Rubber coupling straps turn at 970 rpm beside a motor and sweep a radius of 168 mm; during a stop their far end can wander a further 28 mm. Cover them from above with a guard that lifts straight off. It stands over a motor stand's top plate, 460 mm wide and 19 mm thick, whose upper face is 228 mm below the shaft's axis. Each side edge of that plate has two M8 threads, 35 and 135 mm behind a fixed front plate; the motor's end face is 177 mm behind the same plate. A separate end plate, 3 mm thick, is welded to the guard's rear edge and closes it round the motor; it is slotted to pass the shaft, and a sill on the stand shuts the slot. Air must pass, fingers must not. The guard stays outdoors, and we build 40 a year.

An arch with straight legs lifts off upward, so I roll one strip of 3.04 mm S235 into a half round with two legs. The inner radius is 230 mm, half the stand's width, so that the legs drop straight down over its edges. It leaves 62 mm round the straps, or 34 mm if they wander by the full 28 mm.

The legs reach 257 mm below the axis, 10 mm past the underside of the top plate. Two 9 mm holes in each meet the M8 threads. The hood is 166 mm long and starts 2 mm behind the front plate, so it doesn't scrape when lifted. With the end plate welded on, it stops 6 mm short of the motor.

Twenty-one slots, 110 x 8 mm, fan over the crown at 7.5 degrees. They are too narrow for a finger, and leave about 22 mm of steel between them. They are laser-cut in the flat strip before it is rolled. After welding, the hood is painted all over, since bare S235 would rust outdoors.

The part in FreeCAD (millimetres):

```python
"""Coupling hood. About the motor's axis, y up; z = 0 is its front edge, 2 mm behind the front plate. Its legs are screwed to the edges of the stand's top."""

import FreeCAD as App
import Part
from FreeCAD import Vector

MOTOR_H = 180
BASE_T = 19.05
MOTOR_PAD = (60, 340, 48)  # pads under the motor's feet; their height, 48, lets the straps clear the stand when they wander
STAND_DROP = MOTOR_H + MOTOR_PAD[2]
STAND_W = 460
HOOD_L, HOOD_T, HOOD_LEG, HOOD_SCREWS = 166, 3.04, STAND_DROP + BASE_T + 10, (33, 133)
HOOD_SLOT, HOOD_SLOTS, HOOD_SLOT_PITCH = (110, 8), 21, 7.5  # too narrow for a finger
CLEAR = {6: 6.6, 8: 9, 10: 11, 12: 13.5, 16: 17.5, 20: 22}


def hood_slots():
    x = STAND_W / 2 - 2 * HOOD_T
    r = HOOD_SLOT[1] / 2
    low = HOOD_L / 2 - HOOD_SLOT[0] / 2
    high = HOOD_L / 2 + HOOD_SLOT[0] / 2
    outline = Part.Wire([
        Part.LineSegment(Vector(x, r, low + r), Vector(x, r, high - r)).toShape(),
        Part.Arc(Vector(x, r, high - r), Vector(x, 0, high), Vector(x, -r, high - r)).toShape(),
        Part.LineSegment(Vector(x, -r, high - r), Vector(x, -r, low + r)).toShape(),
        Part.Arc(Vector(x, -r, low + r), Vector(x, 0, low), Vector(x, r, low + r)).toShape(),
    ])
    slot = Part.Face(outline).extrude(Vector(4 * HOOD_T, 0, 0))
    start = 90 - HOOD_SLOT_PITCH * (HOOD_SLOTS - 1) / 2
    return [slot.rotated(Vector(0, 0, 0), Vector(0, 0, 1), start + n * HOOD_SLOT_PITCH) for n in range(HOOD_SLOTS)]


def arch(radius, leg):
    """A half round about the origin on straight sides that reach down by leg."""
    crown = Part.Arc(Vector(radius, 0, 0), Vector(0, radius, 0), Vector(-radius, 0, 0)).toShape()
    sides = Part.makePolygon([
        Vector(-radius, 0, 0),
        Vector(-radius, -leg, 0),
        Vector(radius, -leg, 0),
        Vector(radius, 0, 0),
    ])
    return Part.Face(Part.Wire([crown] + sides.Edges))


outer = arch(STAND_W / 2 + HOOD_T, HOOD_LEG).extrude(Vector(0, 0, HOOD_L))
inner = arch(STAND_W / 2, HOOD_LEG).extrude(Vector(0, 0, HOOD_L))
part = outer.cut(inner)
part = part.cut(hood_slots())
part = part.cut([
    Part.makeCylinder(
        CLEAR[8] / 2,
        STAND_W + 2 * HOOD_T,
        Vector(-STAND_W / 2 - HOOD_T, -STAND_DROP - BASE_T / 2, z),
        Vector(1, 0, 0),
    )
    for z in HOOD_SCREWS
])

result = part
Part.show(result)
```
